A depth camera looks past a robot's gripper at whatever is about to be gripped. This part holds it at the side of the gripper. Distances are from the tool's axis.

- It stands on the flat face of an adapter, which has two M4 threads 22 mm apart, 72 mm out. The adapter is 40 mm wide there and ends 82 mm out.
- The gripper stands on the same face and reaches 63 mm out.
- The camera weighs about 80 g, is 90 mm wide and 25 mm high, and has two M3 threads in its back, 45 mm apart. They lie 148 mm out, and the camera's back faces the adapter's side.
- A hand or a door may knock it with 50 N. It should not bend for good.
- 30 a year.

Adapter and camera both offer flat faces square to the tool's axis, so a flat plate joins them with no bend to set the camera's aim wrong. It is laser-cut from 5 mm 6061 and anodised.

The foot starts 64 mm out, 1 mm clear of the gripper. The stem is 36 mm wide and widens at the top to a bar of 61 × 16 mm behind the camera's screws. They go in from the back, where the plate stands free of the adapter.

A slot of 46 × 14 mm runs up the stem and leaves two legs of 11 mm. A 50 N knock at the camera's middle has a lever of 61 mm to the slot's near end and bends the legs at 33 MPa. At the foot's screws it is about the same, far below where 6061-T6 yields. All outer corners are rounded to 4 mm, and the plate is tumbled.

CAD program (FreeCAD, mm):

```python
"""Camera mast."""

import FreeCAD as App
import Part
from FreeCAD import Vector

MAST_T = 5
MAST_W = 36
MAST_SCREWS = (22, 72)
CAMERA_UP = 148
CAMERA_SCREWS = 45
MAST_SLOT = (46, 14)
CLEAR = {3: 3.4, 4: 4.5, 5: 5.5, 6: 6.6, 8: 9, 10: 11}


def pair(dx, y):
    return [Vector(x * dx / 2, y, 0) for x in (-1, 1)]


MAST_HOLES = pair(MAST_SCREWS[0], -MAST_SCREWS[1])
CAMERA_HOLES = pair(CAMERA_SCREWS, -CAMERA_UP)


def drilled(places, d):
    return [Part.makeCylinder(d / 2, MAST_T + 2, p - Vector(0, 0, 1)) for p in places]


def slot(length, width, y):
    """A through slot along Y, centred at that y."""
    r = width / 2
    h = length / 2 - r
    z = -1
    a, b = Vector(r, y - h, z), Vector(r, y + h, z)
    c, d = Vector(-r, y + h, z), Vector(-r, y - h, z)
    wire = Part.Wire([
        Part.LineSegment(a, b).toShape(),
        Part.Arc(b, Vector(0, y + h + r, z), c).toShape(),
        Part.LineSegment(c, d).toShape(),
        Part.Arc(d, Vector(0, y - h - r, z), a).toShape(),
    ])
    return Part.Face(wire).extrude(Vector(0, 0, MAST_T + 2))


def make_camera_mast():
    foot, head = MAST_SCREWS[1] - 8, CAMERA_UP + 8
    head_w = CAMERA_SCREWS + 16
    mast = Part.makeBox(MAST_W, head - foot, MAST_T, Vector(-MAST_W / 2, -head, 0))
    mast = mast.fuse(Part.makeBox(head_w, 16, MAST_T, Vector(-head_w / 2, -head, 0))).removeSplitter()
    corners = [e for e in mast.Edges if e.BoundBox.ZLength > MAST_T / 2]
    mast = mast.makeFillet(4, corners)

    mast = mast.cut(slot(*MAST_SLOT, -(foot + head) / 2))
    for hole in drilled(MAST_HOLES, CLEAR[4]) + drilled(CAMERA_HOLES, CLEAR[3]):
        mast = mast.cut(hole)
    return mast


result = make_camera_mast()
Part.show(result)
```
